One of eight coils in a stepper motor. Origin: the motor's axis, at mid-length of the core; the pole points along +x. Sizes in mm.

- Insulated pole: 8.7 wide and 24 long, its four corners rounded to 0.9, with winding room from x = 19.1 to 24.1.
- The next pole stands at 45°, with the same coil; a winding needle must still pass between the two.
- Terminal pins, 0.8 across: start at (17.9, 3.95), finish at (23.3, -9.6). Both are free from z = -13.6 to -15.4, where a circuit board begins.
- Overhang beyond the core's ends (z = ±11): up to 4.4.
- Current 2 A, continuous. At least 65 ampere-turns, and at most 1 W of heat when cold.
- Surroundings near 100 °C.
- 400,000 a year.

Ampere-turns and heat pull against each other in a fixed room. Copper wire of 0.5 mm at a pitch of 0.55 fits nine across the 5 mm depth. Five layers give 8 + 4 x 7 = 36 turns, or 72 ampere-turns at 2 A. One mean turn is 72 mm, so the coil has 2.6 m of wire and 0.23 Ω, and gives off 0.9 W.

A sixth layer would eat into the needle's path. With five, about 2 mm stays free between neighbouring coils, and the overhang is 3.7 mm.

The wire is enamelled and laid by a needle directly on the pole. It changes lane over one end and climbs to the next layer under the other, so the long sides lie straight. The first leg turns once below the core and runs straight onto its pin. Both ends take two turns round their pins, which fit in the 1.8 mm above the board and are then soldered.

The part in build123d (millimetres):

```python
"""Coil. 36 turns of solderable enamelled wire, needle-wound on the lined pole; both ends are wrapped on their pins."""

import math
from build123d import *

STACK_H = 22
POLES = 8
POLE_W = 6.5
SHOE_BACK = 18
YOKE_AT = 25.2
LINER_T = 1
LINER_PLAY = 0.1
WIRE_D, ENAMEL_T, WIRE_PITCH = 0.5, 0.015, 0.55
LAYERS, LANES = 5, 8
PIN_D = 0.8
BOSS_H = 2.6
START_PIN_X = 17.9  # between the axis and the winding room
FINISH_PIN_R = 25.2  # from the axis, midway between two poles
WRAP_TURNS, WRAP_GAP, TAIL_R = 2, 0.4, 0.6
POLE_PITCH = 360 / POLES
LINED = LINER_PLAY + LINER_T
WRAP_R = (PIN_D + WIRE_PITCH) / 2
START_PIN_Y = POLE_W / 2 + LINED + WIRE_PITCH / 2 - WRAP_R  # the first layer's leg runs straight onto its wrap


def polar(r, angle):
    return r * math.cos(math.radians(angle)), r * math.sin(math.radians(angle))


COIL_PINS = [(START_PIN_X, START_PIN_Y), polar(FINISH_PIN_R, -POLE_PITCH / 2)]  # start and finish of the coil on +x


def tail(leg, pin):
    """The bends that lead a coil's leg, which runs down at (x, y), over to its terminal pin and round it."""
    down = Vector(0, 0, -1)
    corner, centre = [Vector(*p, -STACK_H / 2 - BOSS_H - WRAP_GAP) for p in (leg, pin)]
    way = (centre - corner).normalized().rotate(Axis.Z, -math.degrees(math.asin(WRAP_R / (centre - corner).length)))
    bends = [(corner - down * TAIL_R, corner + way * TAIL_R, down, way)]
    for _ in range(4 * WRAP_TURNS):
        onward, lower = way.cross(down), centre + down * WIRE_PITCH / 4
        bends.append((centre - onward * WRAP_R, lower + way * WRAP_R, way, onward))
        way, centre = onward, lower
    return bends


def winding():
    """One coil's wire round the pole on +x, from pin to pin, as quarter bends (entry, exit, way in, way out) with straights between.
    z = 0 is the stack's middle. The wire changes lane over the front end, and climbs a layer under the rear end. Lane 0 holds only the starting leg."""
    first_lane = (SHOE_BACK + YOKE_AT - LANES * WIRE_PITCH) / 2
    ways = [Vector(0, 0, 1), Vector(0, -1, 0), Vector(0, 0, -1), Vector(0, 1, 0)]

    def bend(k, lanes, layer, climb=0):
        side, end = ((1, 1), (-1, 1), (-1, -1), (1, -1))[k]
        r, way_in, way_out = LINER_T + (layer + 0.5) * WIRE_PITCH, ways[k], ways[(k + 1) % 4]
        y, z = side * (POLE_W / 2 + LINER_PLAY + r + climb * WIRE_PITCH), end * (STACK_H / 2 + r)
        first, last = [Vector(first_lane + lane * WIRE_PITCH, y, z) for lane in lanes]
        return first - way_in * r, last + way_out * r, way_in, way_out

    bends = []
    for layer in range(LAYERS):
        lanes = list(range(1 if layer else 0, LANES + 1))[::-1 if layer % 2 else 1]
        for a, b in zip(lanes, lanes[1:]):
            bends += [bend(0, (a, (a + b) / 2), layer), bend(1, ((a + b) / 2, b), layer), bend(2, (b, b), layer), bend(3, (b, b), layer, climb=b == lanes[-1])]
    start, finish = [tail((leg.X, leg.Y), pin) for leg, pin in zip((bends[0][0], bends[-2][0]), COIL_PINS)]
    return [(leave, entry, -way_out, -way_in) for entry, leave, way_in, way_out in reversed(start)] + bends[:-2] + finish


bends = winding()
handle = 4 * (math.sqrt(2) - 1) / 3  # of a Bezier curve that is a quarter circle
start = here = bends[0][0]
with BuildPart() as coil:
    with BuildLine() as wire:
        for entry, leave, way_in, way_out in bends:
            across = leave - entry
            if (entry - here).length > 1e-6:
                Line(here, entry)
            if abs(across.dot(way_in.cross(way_out))) < 1e-6:
                TangentArc(entry, leave, tangent=way_in)
            else:
                reach = handle * across.dot(way_in)
                Bezier(entry, entry + way_in * reach, leave - way_out * reach, leave)
            here = leave
    with BuildSketch(Plane(start, z_dir=bends[0][2])):
        Circle(WIRE_D / 2 + ENAMEL_T)
    sweep(path=wire.wire())

result = coil.part
```
